In a servo motor's stator, one insulator goes down each side of every tooth, between coil and iron.

- Tooth: flank 3.5 mm from its centre plane, 80 mm long. The slot runs from 27.2 to 37.6 mm from the motor's axis, with corners of 0.55 mm radius.
- At its inner end the shoe's back leans 30° toward the axis and is 2.5 mm long. The mouth between two shoes is 2.5 mm wide there.
- The next tooth's coil, often of another phase, lies beyond a plane 15° from the tooth's centre.
- End insulators leave 2.5 mm past each end of the stack for overlap.
- The coil is wound in place, from the open side.
- 320 V DC supply, windings up to 130 °C.
- 48,000 a year.

Film takes the least room from the copper. PET film between aramid papers, 0.25 mm in all, stands the voltage and the 130 °C. It is cut on a steel-rule die and folded hot, which is cheap tooling for 48,000 a year.

The liner is 85 mm long, so it stands 2.5 mm out of both ends and the path from wire to iron goes round that edge. It follows the flank and the slot's outer wall, with folds that match the iron's corners.

Its inner lip is 3.6 mm, 1.1 mm longer than the shoe. With the opposite liner's lip it nearly shuts the slot's mouth, so no wire can slip toward the rotor. At the outer end a 12 mm flap stays open for winding and then folds down over the coil. The next tooth has one too, so two liners, 0.5 mm in all, part the phases.

CAD program (OpenSCAD, mm):

```openscad
// Slot liner.

$fn = 96;

TEETH = 12;
TOOTH_ANGLE = 360 / TEETH;
STACK_L = 80;
TOOTH_W = 7;
YOKE_X = 37.6;  // the slot's outer and inner wall
SHOE_X = 27.2;
SHOE_ANGLE = 30;
SLOT_R = 0.55;
LINER_T = 0.25;
LINER_OVERHANG = 2.5;
LINER_L = STACK_L + 2 * LINER_OVERHANG;
LINER_LIP = 3.6;  // the lip shuts the slot's mouth, the flap parts the phases
LINER_FLAP = 12;
LINER_GAP = 0.04;

inner_r = SLOT_R - LINER_T;
flank = TOOTH_W / 2;
half = TOOTH_ANGLE / 2;

function turned_by(point, angle) = [
    point.x * cos(angle) - point.y * sin(angle),
    point.x * sin(angle) + point.y * cos(angle)
];

function xy(corner) = [corner.x, corner.y];
function unit(v) = v / norm(v);

// The arc of radius r that rounds the corner p between its neighbours a and b.
function arc(a, p, b, r) =
    let (
        u = unit(a - p),
        v = unit(b - p),
        inward = unit(u + v),
        h = acos(u * v) / 2,
        centre = p + inward * r / sin(h),
        middle = atan2(-inward.y, -inward.x),
        sweep = sign(cross(u, v)) * (90 - h),
        steps = ceil($fn / 4)
    )
    [for (i = [0 : steps])
        let (t = middle + sweep * (1 - 2 * i / steps))
        centre + r * [cos(t), sin(t)]];

// A profile through corners [x, y], or [x, y, radius] where they are rounded.
module outline(corners) {
    n = len(corners);
    polygon([
        for (i = [0 : n - 1])
            let (corner = corners[i], p = xy(corner))
            each len(corner) == 3
                ? arc(xy(corners[(i + n - 1) % n]), p, xy(corners[(i + 1) % n]), corner[2])
                : [p]
    ]);
}

// A point along the back of the shoe from the tooth's flank, and off it into the slot.
function on_shoe(along, off = 0) =
    [SHOE_X, flank] + turned_by([off, along], SHOE_ANGLE);

// The point at x that lies off the middle line of the slot.
function beside_middle(x, off) = [x, x * tan(half) - off / cos(half)];

fold = beside_middle(YOKE_X, LINER_GAP);
flap = [for (off = [0, LINER_T]) fold + turned_by([-LINER_FLAP, -off], half)];

on_iron = [
    flap[0],
    [fold.x, fold.y, SLOT_R],
    [YOKE_X, flank, SLOT_R],
    [SHOE_X, flank, SLOT_R],
    on_shoe(LINER_LIP)
];
on_wire = [
    on_shoe(LINER_LIP, LINER_T),
    [SHOE_X + LINER_T * tan(45 - SHOE_ANGLE / 2), flank + LINER_T, inner_r],
    [YOKE_X - LINER_T, flank + LINER_T, inner_r],
    concat(beside_middle(YOKE_X - LINER_T, LINER_GAP + LINER_T), [inner_r]),
    flap[1]
];

module liner() {
    linear_extrude(height = LINER_L)
        outline(concat(on_iron, on_wire));
}

liner();
```
